- A small servo tilts a camera by 80°, through a wire rod. One of these sits on the camera's shaft and one on the servo's; both shafts must turn by the same angle.
- Datum: camera shaft, lens level, seen from the side. The servo shaft is parallel, 14.2 mm behind and 2.5 mm lower.
- Shafts: 3.0 mm round, with a flat 1.1 mm from the axis that faces backward. 2.0 mm of length is free for the crank.
- Rod: 0.8 mm wire with its ends bent square, hooked in from the side. A fixed rib, 0.3 mm outside the rod, then keeps it from slipping out.
- The camera turns so that points above its shaft move forward. A post stands 4.9 mm ahead of the shaft; a deck lies 9.6 mm above it.
- Torque: 1.3 N·mm with the lens level, rising to 3.0 with it down.
- No lubrication. 100,000 a year.

Equal angles call for a parallelogram, so both cranks are the same and the rod is as long as the shafts are apart.

The rod's hole is 4.5 mm from the shaft, and leans 35° backward from upright when the lens is level. After 80° it leans 45° forward. It thus starts 65° from the line between the shafts and ends 35° short of that line on the far side, so it never comes to a dead point. The lever is shortest at the end, 4.5 x sin 35° = 2.6 mm, and the rod then carries 3.0 / 2.6 = 1.2 N. There the crank's tip is about 0.3 mm from the post, so a longer crank would hit it.

Acetal runs dry on steel wire. The rod's hole is 0.92 mm for easy turning. The shaft's hole is 2.92 mm with a flat, pressed on. The crank is a flat 2 mm piece, so a simple two-part mould makes it.

The part in FreeCAD (millimetres):

```python
"""Crank. One on the camera and one on the servo make a parallelogram with the pushrod"""

import math
import FreeCAD as App
import Part
from FreeCAD import Vector

PRESS = 0.08  # interference of moulded hubs on knurled or flatted shafts
STUB_D = 3.0
STUB_FLAT = 1.1
CRANK_X, CRANK_THICK, CRANK_R, CRANK_HUB_D, CRANK_W, CRANK_ANGLE = 7.9, 2.0, 4.5, 5.0, 2.8, 35
ROD_D = 0.8
X_DIR = Vector(1, 0, 0)


def polar(r, degrees):
    return r * math.cos(math.radians(degrees)), r * math.sin(math.radians(degrees))


CRANK_PIN = polar(CRANK_R, 90 - CRANK_ANGLE)  # y and z from its shaft


def stub(press):
    """The hole for a shaft end with a flat, along x from the cranks' plane"""
    shaft = Part.makeCylinder((STUB_D - press) / 2, CRANK_THICK, Vector(CRANK_X, 0, 0), X_DIR)
    flat = Part.makeBox(
        CRANK_THICK + 2, STUB_D, 2 * STUB_D,
        Vector(CRANK_X - 1, STUB_FLAT - press / 2, -STUB_D),
    )
    return shaft.cut(flat)


hub = Part.makeCylinder(CRANK_HUB_D / 2, CRANK_THICK, Vector(CRANK_X, 0, 0), X_DIR)

# The arm is drawn along y, then turned to the pin
a = Vector(CRANK_X, 0, -CRANK_W / 2)
b = Vector(CRANK_X, CRANK_R, -CRANK_W / 2)
tip = Vector(CRANK_X, CRANK_R + CRANK_W / 2, 0)
c = Vector(CRANK_X, CRANK_R, CRANK_W / 2)
d = Vector(CRANK_X, 0, CRANK_W / 2)
outline = Part.Wire([
    Part.LineSegment(a, b).toShape(),
    Part.Arc(b, tip, c).toShape(),
    Part.LineSegment(c, d).toShape(),
    Part.LineSegment(d, a).toShape(),
])
arm = Part.Face(outline).extrude(Vector(CRANK_THICK, 0, 0))
arm.rotate(Vector(0, 0, 0), X_DIR, 90 - CRANK_ANGLE)

rod_hole = Part.makeCylinder(
    ROD_D / 2 + 0.06, CRANK_THICK + 2, Vector(CRANK_X - 1, *CRANK_PIN), X_DIR
)

crank = hub.fuse(arm).removeSplitter()
crank = crank.cut(rod_hole).cut(stub(PRESS))

result = crank.removeSplitter()
Part.show(result)
```
